At up to 36,000 rpm and 9.5 mN m, a small motor drives a quadcopter's rotor through one pair of gears, and this is the driving gear. Its partner is an acetal wheel of module 0.4 with 77 teeth, 20 degrees, a profile shift of -0.35 and a face 4 mm wide, at centres of 17.8 mm. The wheel must turn 6.42 times slower. The motor shaft is 2 mm, with a light knurl of 2.03 mm. For service the motor is drawn out through a 6.2 mm hole with this gear still on it. There is a little grease but no seal against dust, and 200,000 are needed a year.

A reduction of 6.42 from 77 teeth means 12 teeth. At 20 degrees a plain gear with fewer than 17 is undercut. Twelve teeth need a shift of at least 1 - 6 x sin²20° = 0.30, so I take 0.35, which the wheel's -0.35 balances at standard centres.

That gives 5.9 mm over the tips, which passes the 6.2 mm hole. Between tooth root and bore, 1.04 mm of metal remains for the press fit. The tooth force is 9.5 / 2.4 = 4 N.

Brass C360 cuts cleanly and runs well against acetal. The blank is turned and reamed, then hobbed on that bore, so that the teeth run true at this speed. The face is 5 mm wide, half a millimetre over the wheel at each side, so a small error in pressing depth loses no contact. A 0.3 mm chamfer at one end of the bore leads the shaft in.

CAD program (FreeCAD, mm):

```python
"""Pinion. It is smaller than the 6.2 mm hole, so a motor goes in and out with its pinion on."""

import math
import FreeCAD as App
import Part
from FreeCAD import Vector

MODULE = 0.4
PINION_TEETH = 12
SHIFT = 0.35
BACKLASH = 0.05
PINION_WIDTH = 5
LEAD_IN = 0.3
MOTOR_SHAFT = 2


def polar(r, degrees):
    return Vector(r * math.cos(math.radians(degrees)), r * math.sin(math.radians(degrees)), 0)


def gear_radii(teeth, shift):
    """Root and tip."""
    return MODULE * (teeth / 2 + shift - 1.25), MODULE * (teeth / 2 + shift + 1)


def gear_outline(teeth, shift, first):
    """Involute teeth of 20 degrees; the first is centred on that angle."""
    pressure, pitch_r = math.radians(20), MODULE * teeth / 2
    base, (root, tip) = pitch_r * math.cos(pressure), gear_radii(teeth, shift)
    involute = lambda a: math.tan(a) - a
    thick = MODULE * (math.pi / 2 + 2 * shift * math.tan(pressure)) - BACKLASH
    half = lambda r: math.degrees(thick / (2 * pitch_r) + involute(pressure) - involute(math.acos(min(base / r, 1))))
    start = max(base, root)
    edges = []
    for k in range(teeth):
        mid = first + 360 * k / teeth
        for side in (-1, 1):
            flank = [polar(r, mid + side * half(r)) for r in (start, (start + tip) / 2, tip)]
            edges.append(Part.Arc(*flank).toShape())
            if root < base:
                edges.append(Part.LineSegment(polar(root, mid + side * half(root)),
                                              polar(base, mid + side * half(base))).toShape())
        edges.append(Part.Arc(*[polar(tip, mid + side * half(tip)) for side in (-1, 0, 1)]).toShape())
        edges.append(Part.Arc(polar(root, mid + half(root)),
                              polar(root, mid + 180 / teeth),
                              polar(root, mid + 360 / teeth - half(root))).toShape())
    return Part.Face(Part.Wire(Part.sortEdges(edges)[0]))


pinion = gear_outline(PINION_TEETH, SHIFT, 0).extrude(Vector(0, 0, PINION_WIDTH))
pinion = pinion.cut(Part.makeCylinder(MOTOR_SHAFT / 2, 3 * PINION_WIDTH, Vector(0, 0, -PINION_WIDTH)))
bore_edge = [e for e in pinion.Edges
             if isinstance(e.Curve, Part.Circle) and e.Curve.Radius < 1.1 and e.Length > 6
             and e.CenterOfMass.z > PINION_WIDTH / 2]
pinion = pinion.makeChamfer(LEAD_IN, bore_edge)

result = pinion
Part.show(result)
```
